The housing of an electric rod actuator (500 mm stroke, 4,000 a year, indoors) carries every other piece and takes 1,200 N either way along the rod. From its front face, on the rod's axis, it holds a cover whose 45 mm flange ends at 17 mm, behind a DIN 472 ring (45 x 1.75, front face at 2.75); a piston in a 40 mm bore, with 7.9 mm keys reaching 21.7 mm above and below; a 45 mm bearing holder against a shoulder at 612, threaded M46 x 1 behind 618.5; and, at 626, a drive box on four M6 in a 40 mm square with a 3 mm dowel 13 mm to the right, seen from behind, and 22.3 below. The front takes the same M6 square, the base plate 31 mm below has M6 15 mm either side at 25, 95 and 602 and 5 mm pins in the row on the dowel's side at 78 and 585, an M5 breather and 4 mm switches need places, and a motor hangs 28.8 mm above the axis, and 2.5 mm lower while its belt goes on.

Bore, key grooves, feet and switch grooves all run the full length, so one extruded section in 6063-T6 gives them without long cuts. Only the ends, holes and underside are machined, and the piece is anodised.

The key grooves are 8.1 mm wide and reach 22 mm from the axis, 0.1 mm clear a side and 0.3 mm over the key. A flat top at 25.5 mm leaves 3.5 mm of wall there and 3.3 mm to the motor, or 0.8 mm while the belt goes on. Lobes of 5.5 mm radius keep 2.5 mm outside the M6 threads.

Both ends are bored to 45 mm. The ring's groove of 47.5 mm leaves 1.75 mm at the sides and only 1 mm beside the switch grooves, the thinnest place. One pin gets a round hole and the other a 6 mm slot, so that length errors don't jam them. The breather sits on a spot face between the feet at 588 mm, ahead of the bearings.

CAD program (CadQuery, mm):

```python
"""Body, from the middle of its bore in the front face: Z points to the rear, Y up, and X to the right, seen from behind.

Names that end in _y are stations along Z; axis_z is the height of the rod's axis above the base plate.
"""

import cadquery as cq
from math import hypot, radians, tan

axis_z = 31
lead_in = 0.5
body_l, body_w, barrel_d, lobe_pitch = 626, 51, 52, 40
lobe_r, neck_r = (body_w - lobe_pitch) / 2, 2
foot_pitch, foot_w, foot_slope = 30, 9, 15
switch_x, switch_drop, switch_d, switch_gap, switch_lip = 23, 13.8, 4.2, 3.1, 1.4  # groove for 4 mm switches
bore_d, keyway_w, keyway_top = 40, 8.1, 22
seat_d, front_seat_l, rear_seat_l = 45, 17, 14
ring_y, ring_t, ring_groove_d, ring_groove_w = 2.75, 1.75, 47.5, 1.85  # DIN 472, 45 x 1.75
mount_d, front_tap_l, rear_tap_l, foot_tap_l = 6, 10, 13.5, 8.5
foot_holes_y = (25, 95, 602)
locator_d, locator_l, locator_y, slot_y, slot_l = 5, 5, 78, 585, 6
dowel_d = 3
dowel_l = 10
dowel_at = (13, -22.3)
holder_thread, rear_thread_y, bore_lead_l = 46, 618.5, 1.5  # the bearing holder screws into the rear seat
vent_y = 588
vent_thread = 5
vent_seat_d = 10
vent_seat_r = 25.4
pin_press = 0.02
cover_y = ring_y + ring_t
bearing_y = body_l - rear_seat_l


def turned(*outline):
    """Half section (diameter, z), revolved about Z."""
    return cq.Workplane("XZ").polyline([(d / 2, z) for d, z in outline]).close().revolve(360, (0, 0, 0), (0, 1, 0))


def tap_depth(thread_l, pitch):
    """Drilled depth of a blind tapped hole."""
    return thread_l + 3 * pitch


def tapped(d, pitch, thread_l):
    """A blind tapped hole from z = 0 along +Z: thread, tap drill and drill point."""
    core, depth = round(d - pitch + 0.001, 1), tap_depth(thread_l, pitch)
    return turned((0, 0), (d, 0), (d, thread_l), (core, thread_l), (core, depth), (0, depth + core / 2 * tan(radians(20))))


def blind_hole(d, depth):
    """A reamed hole from z = 0 along +Z that ends in the point of its drill."""
    return turned((0, 0), (d, 0), (d, depth), (d - 0.2, depth), (0, depth + 0.3 * (d - 0.2)))


def body_section():
    """The extruded section, about the rod's axis."""
    half, corner = body_w / 2, lobe_pitch / 2
    foot_h, lip_top = 12, -switch_drop + switch_gap / 2 + switch_lip
    rail_x = (corner + half - 2) / 2
    return (
        cq.Sketch()
        .circle(barrel_d / 2)
        .push([(0, half - axis_z)])
        .rect(body_w, 2 * axis_z, mode="i")
        .reset()
        .rarray(lobe_pitch, lobe_pitch, 2, 2)
        .circle(lobe_r)
        .reset()
        .push([(side * rail_x, (lip_top - corner) / 2) for side in (1, -1)])
        .rect(half - corner + 2, lip_top + corner)
        .reset()
        .push([(side * foot_pitch / 2, -axis_z + foot_h / 2) for side in (1, -1)])
        .trapezoid(foot_w + 2 * foot_h * tan(radians(foot_slope)), foot_h, 90 - foot_slope, angle=180)
        .reset()
        .clean()
        .vertices()
        .filter(lambda v: v.Y > 10 and abs(hypot(v.X, v.Y) - barrel_d / 2) < 0.01 and abs(v.X) > 10)
        .fillet(neck_r)
        .reset()
        .push([(side * switch_x, -switch_drop) for side in (1, -1)])
        .circle(switch_d / 2, mode="s")
        .reset()
        .push([(side * half, -switch_drop) for side in (1, -1)])
        .rect(2 * (half - switch_x), switch_gap, mode="s")
        .reset()
        .vertices()
        .filter(
            lambda v: abs(v.X) > switch_x
            and -switch_drop - switch_gap < v.Y < lip_top + 0.01
            and (abs(v.X) > half - 0.01 or v.Y > lip_top - 0.01)
        )
        .fillet(0.5)
        .reset()
        .vertices("<Y")
        .fillet(0.4)
        .reset()
        .circle(bore_d / 2, mode="s")
    )


groove_z, relief_z = cover_y - ring_groove_w, rear_thread_y - ring_groove_w

keyway = cq.Workplane("XY").box(keyway_w, 2 * keyway_top, body_l, centered=(True, True, False)).edges("|Z").fillet(0.5)
front_seat = turned(
    (0, 0), (seat_d + 0.6, 0), (seat_d, 0.3), (seat_d, groove_z), (ring_groove_d, groove_z), (ring_groove_d, cover_y),
    (seat_d, cover_y), (seat_d, front_seat_l), (0, front_seat_l),
)
rear_seat = turned(
    (0, bearing_y - bore_lead_l), (bore_d, bearing_y - bore_lead_l), (bore_d + 2 * lead_in, bearing_y), (seat_d, bearing_y), (seat_d, relief_z),
    (holder_thread + 0.3, relief_z), (holder_thread + 0.3, rear_thread_y), (holder_thread, rear_thread_y), (holder_thread, body_l), (0, body_l),
)
body = cq.Workplane("XY").placeSketch(body_section()).extrude(body_l).cut(keyway).cut(front_seat).cut(rear_seat)

# mounting threads and dowel hole in the end faces
front_taps = cq.Workplane("XY").rarray(lobe_pitch, lobe_pitch, 2, 2).eachpoint(tapped(mount_d, 1, front_tap_l).val(), True)
rear_taps = (
    cq.Workplane("YX", origin=(0, 0, body_l))
    .rarray(lobe_pitch, lobe_pitch, 2, 2)
    .eachpoint(tapped(mount_d, 1, rear_tap_l).val(), True)
)
dowel_hole = blind_hole(dowel_d - pin_press, dowel_l / 2).rotate((0, 0, 0), (1, 0, 0), 180).translate((*dowel_at, body_l))
body = body.cut(front_taps).cut(rear_taps).cut(dowel_hole)

# threads, locator hole and slot in the feet
foot_plane = cq.Plane.named("ZX", origin=(0, -axis_z, 0))
foot_taps = (
    cq.Workplane(foot_plane)
    .pushPoints([(y, side * foot_pitch / 2) for y in foot_holes_y for side in (1, -1)])
    .eachpoint(tapped(mount_d, 1, foot_tap_l).val(), True)
)
locator = cq.Workplane(foot_plane).pushPoints([(locator_y, foot_pitch / 2)]).circle(locator_d / 2).extrude(locator_l)
slot = cq.Workplane(foot_plane).pushPoints([(slot_y, foot_pitch / 2)]).slot2D(slot_l, locator_d).extrude(locator_l)
body = body.cut(foot_taps).cut(locator).cut(slot)

# vent
vent_plane = cq.Plane.named("XZ", origin=(0, -vent_seat_r, vent_y))
vent_seat = cq.Workplane(vent_plane).circle(vent_seat_d / 2).extrude(1)
vent_hole = cq.Workplane(vent_plane).circle(vent_thread / 2).extrude(-(vent_seat_r - bore_d / 2))
body = body.cut(vent_seat).cut(vent_hole)

result = body
```
